Two shelves, on which the cable chains of two travelling arms lie, need a beam across the machine between its side plates.

- Datum: the beam's middle; z = 0 is the top of the side plates.
- Ends: one tapped M6 hole in each side plate at x = ±830, under a spacer 24 mm high.
- The upper shelf rests at z = 54. The lower one hangs from the beam's underside on spacers.
- Each shelf has six M4 screws at 290 mm pitch, on a line 11 mm in front of the end screws.
- Shelves, chains and cables weigh about 50 N together, centred 38 mm behind the end screws.
- The arms pass close below: sag no more than 3 mm.
- Indoor air. 60 a year.

The load hangs 38 mm off the beam's line, so it twists the beam as well as bending it. A closed tube resists twist far better than an open channel. I take stock 6063 tube, 40 wide, 30 high, 2 mm wall, sawn to 1,690 mm, drilled and anodised. The 30 mm height just fills the space between spacer and upper shelf.

With its own weight the beam carries about 62 N over 1,660 mm. At I = 36,000 mm⁴ it sags 1.5 mm, half of what is allowed.

The end screws would crush a thin tube if they clamped both walls. So the upper wall has an 11 mm hole that lets the screw's head through, and the head clamps only the lower wall, through a 6.6 mm hole.

A 2 mm wall is too thin for a good M4 thread. Six 6.1 mm holes above and six below take rivet nuts, 9 mm from the front edge and clear of the side wall.

The model, in CadQuery:

```python
"""Chain beam, drawn about its own middle: z = 0 here lies 39 mm above the top of the side plates.
CHAIN_BEAM_Y and CHAIN_SHELF_SCREW_Y count from the machine's middle."""

import cadquery as cq


def row(count, pitch, middle=0):
    """Evenly spaced places about a middle."""
    return [middle + (k - (count - 1) / 2) * pitch for k in range(count)]


CLEARANCE = {2.5: 2.9, 3: 3.4, 4: 4.5, 5: 5.5, 6: 6.6, 8: 9}
CAP_HEAD = {2.5: (4.5, 2), 3: (5.5, 2.5), 4: (7, 3), 5: (8.5, 4), 6: (10, 5), 8: (13, 6)}  # ISO 4762: head, key
RIVET_NUT = {4: (6.1, 10, 3.5), 5: (7.1, 11, 4), 6: (9.1, 13, 5)}  # flush rivet nut: hole, length, unthreaded part
DECK_X = 850
CHAIN_BEAM = (40, 30, 2)
CHAIN_BEAM_Y = -53
CHAIN_BEAM_X = 830
CHAIN_SHELF_SCREWS, CHAIN_SHELF_SCREW_Y = row(6, 290), -64


def box_tube(length, w, h, wall, r):
    outer = cq.Workplane("XY").box(length, w, h).edges("|X").fillet(r)
    inner = cq.Workplane("XY").box(length, w - 2 * wall, h - 2 * wall).edges("|X").fillet(r - wall)
    return outer.cut(inner)


def make_chain_beam():
    w, h, wall = CHAIN_BEAM
    beam_screws = [(-CHAIN_BEAM_X, 0), (CHAIN_BEAM_X, 0)]
    shelf_screws = [(x, CHAIN_SHELF_SCREW_Y - CHAIN_BEAM_Y) for x in CHAIN_SHELF_SCREWS]
    return (
        box_tube(2 * (DECK_X - 5), w, h, wall, 3)
        .copyWorkplane(cq.Workplane("XY", origin=(0, 0, h / 2)))
        .pushPoints(beam_screws)
        .circle((CAP_HEAD[6][0] + 1) / 2)
        .cutBlind(-wall)
        .copyWorkplane(cq.Workplane("XY", origin=(0, 0, -h / 2)))
        .pushPoints(beam_screws)
        .circle(CLEARANCE[6] / 2)
        .cutBlind(wall)
        .copyWorkplane(cq.Workplane("XY", origin=(0, 0, h / 2)))
        .pushPoints(shelf_screws)
        .circle(RIVET_NUT[4][0] / 2)
        .cutBlind(-h)
    )


result = make_chain_beam()
```
